The upper body of a spraying robot stands on legs that are bolted to the chassis. This is the front one, and it carries a work light too. Heights count from its foot.

1. Outer side: a chassis plate. Two M8 bolts at 16 and 48 mm and an M6 peg at 68 mm enter here. Their threads are in a solid core, 20 mm square and reaching up to 78 mm, which is welded inside the leg.
2. Rear side: the frame's rail, a 25 mm square tube with its middle at 168.5 mm, is welded on.
3. Top, at 216 mm: a ready-made threaded plug takes the light. It is 21 mm square, under a flange 25 mm square.
4. Load: 450 N along the leg, 50 N sideways at the rail, and a 100 N knock on the light, 100 mm above the rail.
5. Outdoor use; 40 a year.

One length of 25 × 25 × 2 square tube serves as both leg and lamp post. The core and the lamp's plug fit its 21 mm bore, and its flat sides suit the rail's weld and the chassis plate. 6063 welds well, and the saw does most of the work.

The tube is cut to 216 mm. Holes of 9 mm for the bolts and 6.6 mm for the peg go through the outer wall only. The bolts then clamp that single wall against the core, where bolts right through would squeeze the tube flat.

Strength is ample. A knock of 100 N on the light gives 10 N m at the rail, and with a section modulus of 1,300 mm³ that is 8 MPa, low even for metal softened by welding. The 450 N along the leg adds under 3 MPa.

CAD program (FreeCAD, mm):

```python
"""Front leg. It rises past the frame's rail as the light's post."""

import FreeCAD as App
import Part
from FreeCAD import Vector

CLEAR = {3: 3.4, 4: 4.5, 5: 5.5, 6: 6.6, 8: 9, 10: 11}
TUBE, TUBE_WALL, TUBE_CORNER = 25, 2, 2
FRONT_FOOT = 224
LIGHT_POST_TOP = 440
LEG_BOLTS = (16, 48)
LEG_PEG = 68


def square_tube(size, wall, corner, length):
    h = size / 2
    outside = Part.makeBox(size, size, length, Vector(-h, -h, 0))
    uprights = [e for e in outside.Edges if e.BoundBox.ZLength > length / 2]
    outside = outside.makeFillet(corner, uprights)
    bore_size = size - 2 * wall
    inside = Part.makeBox(bore_size, bore_size, length, Vector(wall - h, wall - h, 0))
    return outside.cut(inside)


def bore(z, d):
    return Part.makeCylinder(d / 2, TUBE, Vector(0, 0, z), Vector(1, 0, 0))


length = LIGHT_POST_TOP - FRONT_FOOT

part = square_tube(TUBE, TUBE_WALL, TUBE_CORNER, length)
for z in LEG_BOLTS:
    part = part.cut(bore(z, CLEAR[8]))
part = part.cut(bore(LEG_PEG, CLEAR[6]))

result = part
Part.show(result)
```
